Plain 25 mm pins join the plates and cylinders of a lifting machine. Something must close each pin's end, so that the pin can't wander out and a mechanic can still remove it.

- Pin end: M8 thread in its centre, 0.2 mm proud of the plate.
- The hole in the plate has a keyway that reaches 14.3 mm from the pin's axis. Its loose key must stay in.
- The plates end 23 mm from the axis at the tightest joint.
- Hoses and hands pass close by, so no screw head may stand out.
- End load: 0.5 kN, on a side slope.
- The same part also keeps a 25 mm bore plastic roller on its stub.
- Outdoors. 14 per machine, 2,100 a year.

A round cap of 34 mm does both jobs. It overlaps the plate by 4.5 mm round the pin and reaches 2.7 mm past the end of the keyway, so pin and key are trapped together. It also stays 6 mm inside the edge of the smallest plate.

The screw must lie flush, which sets the thickness. An M8 countersunk head needs a cone 18 mm wide, and with a 9 mm hole that cone is 4.5 deep. In 6 mm of S235 a straight land of 1.5 mm remains under it. The 0.5 kN end load is small for that section.

The part is turned from bar, countersunk and parted off in one chucking, then faced and zinc plated. This keeps the cone true to the outside. Because the pin stands 0.2 mm proud, the screw clamps the washer to the pin and leaves the plates free.

The part in build123d (millimetres):

```python
"""Small washer."""

from build123d import *

WASHER_T = 6
SMALL_WASHER = 34
WASHER_SINK = 18
END_THREAD = 8
CLEAR = {3: 3.4, 5: 5.5, 6: 6.6, 8: 9, 10: 11, 12: 13, 16: 17}
UP = (Align.CENTER, Align.CENTER, Align.MIN)
diameter = SMALL_WASHER

with BuildPart() as washer:
    Cylinder(diameter / 2, WASHER_T, align=UP)
    with Locations((0, 0, WASHER_T)):
        CounterSinkHole(CLEAR[END_THREAD] / 2, WASHER_SINK / 2, counter_sink_angle=90)   # ISO 10642 M8

result = washer.part
```
